Each roller bed in our palletiser is driven by a gearmotor through one elastic ribbed belt. Design the pulley on the motor's shaft.

The shaft is 25.4 mm in diameter with a 6.35 mm square key, and turns at 140 rpm with 22 N m, 40 N m at peak. The belt has four PJ ribs to ISO 9982, is 9 mm wide and 2 mm thick above its ribs, and drives a 36 mm head on a 48 mm roller. Cases must move at 0.8 m/s.

From the belt's mid-plane, the bed's side wall is 34 mm away toward the motor, and the shaft ends 8 mm the other way. The belt must not climb off when the bed starts. There are eight beds in a machine, so 96 pulleys a year.

Speed fixes the diameter. A 48 mm roller at 0.8 m/s turns at 318 rpm, 2.27 times the motor. With the belt's thickness counted, (84 + 2) ÷ (36 + 2) = 2.26, so the pulley is 84 mm.

Four PJ grooves at 2.34 mm pitch sit in a 12 mm wide track. Rims of 88 mm diameter on both sides keep the belt from climbing off.

A 56 mm hub extends 25 mm toward the wall and leaves 9 mm free. It gives the key its length and takes an M6 set screw. The outer face is flush with the shaft's end.

At 96 a year, turning from bar is right, and aluminium 6061-T6 cuts quickly. The key decides whether it is strong enough: 40 N m ÷ 12.7 mm = 3.1 kN on about 58 mm² is 54 MPa, far below its yield of about 275 MPa.

The part in build123d (millimetres):

```python
"""Bed pulley."""

import math
from types import SimpleNamespace as Sizes
from build123d import *

Y = Vector(0, 1, 0)
STANDING = (Align.CENTER, Align.CENTER, Align.MIN)


def roller_places(count, pitch):
    return [(k - (count - 1) / 2) * pitch for k in range(count)]


SHAFT_D = 25.4
LEAD_IN = 1
SET_SCREW = (6, 6)
KEYS = {"Hub key": (6.35, 25), "Motor key": (6.35, 70), "Wide key": (9.525, 28), "Hoist hub key": (12.7, 42), "Hoist long key": (12.7, 100)}
CHAIN_10B = Sizes(name="10B-1", pitch=15.875, roller=10.16, inner=9.65, width=19.6, height=14.7, tooth=9.1, kg_m=0.95,
                  bore=SHAFT_D, hub_d=56, hub_l=30, key="Hub key", stand=31, nose=9, sleeve=24, bolt=12)
PULLEY_D = 84
PULLEY_RIM = (88, 16)
PULLEY_GROOVE = 12
PJ = Sizes(ribs=4, pitch=2.34, angle=40, deep=2.2, root=0.5)  # grooves for a ribbed belt, ISO 9982


def outline(corners, radius=0):
    with BuildSketch(mode=Mode.PRIVATE) as shape:
        Polygon(*corners, align=None)
        if radius:
            fillet(shape.vertices(), radius)
    return shape.sketch


def keyseat_floor(d, w):
    """ANSI B17.1: the seat is half the key deep at its sides."""
    return math.sqrt(d ** 2 - w ** 2) / 2 - w / 2


def set_screw_hole(bore, z):
    with Locations(Plane((0, 0, z), z_dir=Y).location):
        Cylinder(SET_SCREW[0] / 2, 2 * bore, align=STANDING, mode=Mode.SUBTRACT)


def keyed_bore(bore, key, screw_z):
    w = KEYS[key][0]
    Hole(bore / 2)
    Box(keyway_floor(bore, w), w, 1000, align=(Align.MIN, Align.CENTER, Align.CENTER), mode=Mode.SUBTRACT)
    set_screw_hole(bore, screw_z)


def keyway_floor(bore, w):
    return keyseat_floor(bore, w) + w + 0.13  # ANSI B17.1


def hub_end(chain):
    return chain.hub_l - chain.tooth / 2


with BuildPart() as p:
    r, rim, side, groove, hub, end = PULLEY_D / 2, PULLEY_RIM[0] / 2, PULLEY_RIM[1] / 2, PULLEY_GROOVE / 2, CHAIN_10B.hub_d / 2, hub_end(CHAIN_10B)
    root, mouth = PJ.root / 2, PJ.root / 2 + PJ.deep * math.tan(math.radians(PJ.angle / 2))
    vees = [corner for z in roller_places(PJ.ribs, PJ.pitch) for corner in ((r, z - mouth), (r - PJ.deep, z - root), (r - PJ.deep, z + root), (r, z + mouth))]
    half = [(0, -side), (rim, -side), (rim, -groove), (r, -groove), *vees, (r, groove), (rim, groove), (rim, side), (hub, side), (hub, end - LEAD_IN), (hub - LEAD_IN, end), (0, end)]
    revolve(Plane.XZ * outline(half), Axis.Z)
    keyed_bore(SHAFT_D, "Hub key", end - 8)

result = p.part
```
